Rear shell of a nurse-shaped robot's torso. It is taken off for service.

- Datum: the robot's upright axis; heights are from the floor.
- It meets the front shell, 3 mm thick, in the plane through the axis. The outline there is about 273 mm wide at 604 mm, 354 at 750, 362 at 840, 340 at 940 and 118 at 975 mm. It is open at waist and neck.
- Four pillars with M5 threads end 123 mm behind the axis, 45 mm to each side, at 700 and 862 mm.
- It carries a latching stop button for a 22.5 mm hole, which staff hit with up to 100 N, and two 50 mm loudspeakers with fixing holes 62 mm apart.
- Room: 150 mm behind the axis.
- Painted white, wiped often.
- Yearly need: 50.

This is a large, smooth, thin shell at 50 a year, which suits vacuum forming: ABS over a single mould. With the mould's ends, the draw nearly doubles the sheet's area, so a 3 mm sheet would thin to about 1.6 mm on average. A 6 mm sheet leaves the wall about 3 mm. The sides have 3 degrees of draft at the seam, so the shell leaves the mould. It is trimmed 0.3 mm short of the middle plane, which gives the seam an even gap.

Button, speakers and pillars all need a flat seat, so the back is cut off flat at 126 mm behind the axis. Its inside then lies on the pillars' ends at 123 mm. Four 5.5 mm holes take the screws from outside.

The stop button sits at 862 mm, midway between the upper two pillars. The pillars stand only 45 mm to either side of it, so metal takes the blow after a short span of plastic.

The speakers sit at 775 mm, 92 mm to each side, still on the flat. Each has a grille of 19 holes of 4 mm, drilled along with the rest after trimming.

The model, in CadQuery:

```python
"""Torso back. Back of the torso, with a flat for the stop button and the speakers.
Z is the robot's axis, from the floor up. The shell is drawn turned half round: its flat faces -Y, which is the robot's front."""

import math
import cadquery as cq

WALL = 3
SEAM = 0.3  # each half shell ends this far from the middle plane
LEAN = math.tan(math.radians(3))  # draft at the side seams
TORSO = [(590, 131, 100, 2.6), (630, 147, 116, 3.1), (685, 166, 130, 3.9), (750, 177, 136, 4.4), (840, 181, 138, 4.5), (900, 180, 135, 4.2),
         (940, 170, 110, 3.3), (956, 150, 84, 2.7), (965, 118, 67, 2.3), (970, 78, 59, 2.1), (975, 59, 56, 2), (990, 50, 50, 2)]
TORSO_Z, NECK_Z = 604, 975
BACK_Y = 126  # flat of the torso's back
SPINE_X = 45
PILLAR_Z = (700, 862)
STOP_BUTTON_Z, STOP_BUTTON_HOLE = PILLAR_Z[1], 22.5  # between two pillars, which take the blow; IEC 60947-5-1 panel hole, 22.3 +0.4
SPEAKER_AT = (92, 775)
SPEAKER_EARS = 62
GRILLE_D = 4
GRILLE_PITCH = 9
CLEAR = {3: 3.4, 4: 4.5, 5: 5.5, 6: 6.6}  # clearance holes


def fair(rows):
    """A function of 0..1 that runs smoothly through the rows and never overshoots them."""
    steps = [math.dist(a[:3], b[:3]) for a, b in zip(rows, rows[1:])]
    run = [sum(steps[:k]) for k in range(len(rows))]
    rates = [[(v - u) / h for u, v in zip(a, b)] for a, b, h in zip(rows, rows[1:], steps)]
    slopes = [rates[0], *([2 * p * q / (p + q) if p * q > 0 else 0 for p, q in zip(a, b)] for a, b in zip(rates, rates[1:])), rates[-1]]

    def row(s):
        k = min(max(sum(r <= s * run[-1] for r in run) - 1, 0), len(steps) - 1)
        t, h = (s * run[-1] - run[k]) / steps[k], steps[k]
        return [(1 + 2 * t) * (1 - t) ** 2 * a + t * (1 - t) ** 2 * h * p + t * t * (3 - 2 * t) * b + t * t * (t - 1) * h * q
                for a, b, p, q in zip(rows[k], rows[k + 1], slopes[k], slopes[k + 1])]

    return row


def solve(rising, value, low=0.0, high=1.0):
    """Where a rising function takes this value."""
    for _ in range(22):
        middle = (low + high) / 2
        low, high = (middle, high) if rising(middle) < value else (low, middle)
    return (low + high) / 2


class Skin:
    """The front half of a body given by rows; s runs up it, and t round it from +X over the front to -X."""

    def __init__(self, rows):
        self.row = fair(rows)

    def outside(self, s, t):
        z, a, b, n = self.row(s)
        r = (abs(math.cos(t)) ** n + max(math.sin(t), 0) ** n) ** (-1 / n)
        y = b * r * math.sin(t)
        return (a * r - LEAN * y) * math.cos(t), -y, z

    def normal(self, s, t):
        u = [p - q for p, q in zip(self.outside(s + 0.002, t), self.outside(s - 0.002, t))]
        v = [p - q for p, q in zip(self.outside(s, t + 0.01), self.outside(s, t - 0.01))]
        n = u[1] * v[2] - u[2] * v[1], u[2] * v[0] - u[0] * v[2], u[0] * v[1] - u[1] * v[0]
        return [c / math.hypot(*n) for c in n]

    def under(self, s, t, depth):
        return [p - depth * n for p, n in zip(self.outside(s, t), self.normal(s, t))]

    def level(self, z):
        return solve(lambda s: self.row(s)[0], z)

    def heights(self, low, high, count):
        s0, s1 = self.level(low), self.level(high)
        return [low, *(self.row(s0 + (s1 - s0) * k / count)[0] for k in range(1, count)), high]

    def contour(self, z, depth, end_y):
        """Points of the level line at z, depth under the outside, from end_y on one side to end_y on the other."""
        past = math.atan(end_y / self.row(self.level(z))[2])
        turns = [-past + (math.pi / 2 + past) * k / 12 for k in range(13)]
        right = [self.under(solve(lambda s: self.under(s, t, depth)[2], z), t, depth)[:2] for t in turns]
        right[0][1] = end_y
        return [(x, y, z) for x, y in right] + [(-x, y, z) for x, y in right[-2::-1]]

    def curve(self, z, depth, end_y):
        points = [cq.Vector(*p) for p in self.contour(z, depth, end_y)]
        return cq.Edge.makeSpline(points, parameters=list(range(25)))

    def core(self, depth, low, high, count=8, end_y=10):
        """All that lies deeper than depth under the outside, between two heights."""
        curves = [self.curve(z, depth, end_y) for z in self.heights(low, high, count)]
        wires = [cq.Wire.assembleEdges([c, cq.Edge.makeLine(c.endPoint(), c.startPoint())]) for c in curves]
        return cq.Workplane(obj=cq.Solid.makeLoft(wires))


TORSO_SKIN = Skin(TORSO)


def grid(across, along, x=0, y=0):
    """The corners of a hole pattern about x, y."""
    return sorted({(x + i * across / 2, y + j * along / 2) for i in (-1, 1) for j in (-1, 1)})


def ring(diameter, angles):
    return [(diameter / 2 * math.cos(math.radians(a)), diameter / 2 * math.sin(math.radians(a))) for a in angles]


def paired(spots):
    return [(side * x, z) for x, z in spots for side in (1, -1)]


GRILLE = [(0, 0), *ring(2 * GRILLE_PITCH, range(0, 360, 60)), *ring(4 * GRILLE_PITCH, range(0, 360, 30))]
SPEAKER_SCREWS = [p for x, z in paired([SPEAKER_AT]) for p in grid(0, SPEAKER_EARS, x, z)]
BACK_SCREWS = [(side * SPINE_X, z) for z in PILLAR_Z for side in (1, -1)]
GRILLE_HOLES = [(x + u, z + v) for x, z in paired([SPEAKER_AT]) for u, v in GRILLE]


def flattened(body, depth):
    beyond = cq.Workplane("XZ", origin=(0, depth - BACK_Y, (TORSO_Z + NECK_Z) / 2)).rect(400, 400).extrude(50)
    return body.cut(beyond)


body = TORSO_SKIN.core(0, TORSO_Z, NECK_Z, 40, -SEAM)
room = flattened(TORSO_SKIN.core(WALL, TORSO_Z - 2, NECK_Z + 2, 41), WALL)

# the holes start 1 mm outside the flat and end 1 mm behind the wall
torso = (
    flattened(body, 0)
    .cut(room)
    .copyWorkplane(cq.Workplane("XZ", origin=(0, -BACK_Y - 1, 0)))
    .pushPoints([(0, STOP_BUTTON_Z)]).hole(STOP_BUTTON_HOLE, WALL + 2)
    .pushPoints(BACK_SCREWS).hole(CLEAR[5], WALL + 2)
    .pushPoints(SPEAKER_SCREWS).hole(CLEAR[3], WALL + 2)
    .pushPoints(GRILLE_HOLES).hole(GRILLE_D, WALL + 2)
)

result = torso
```
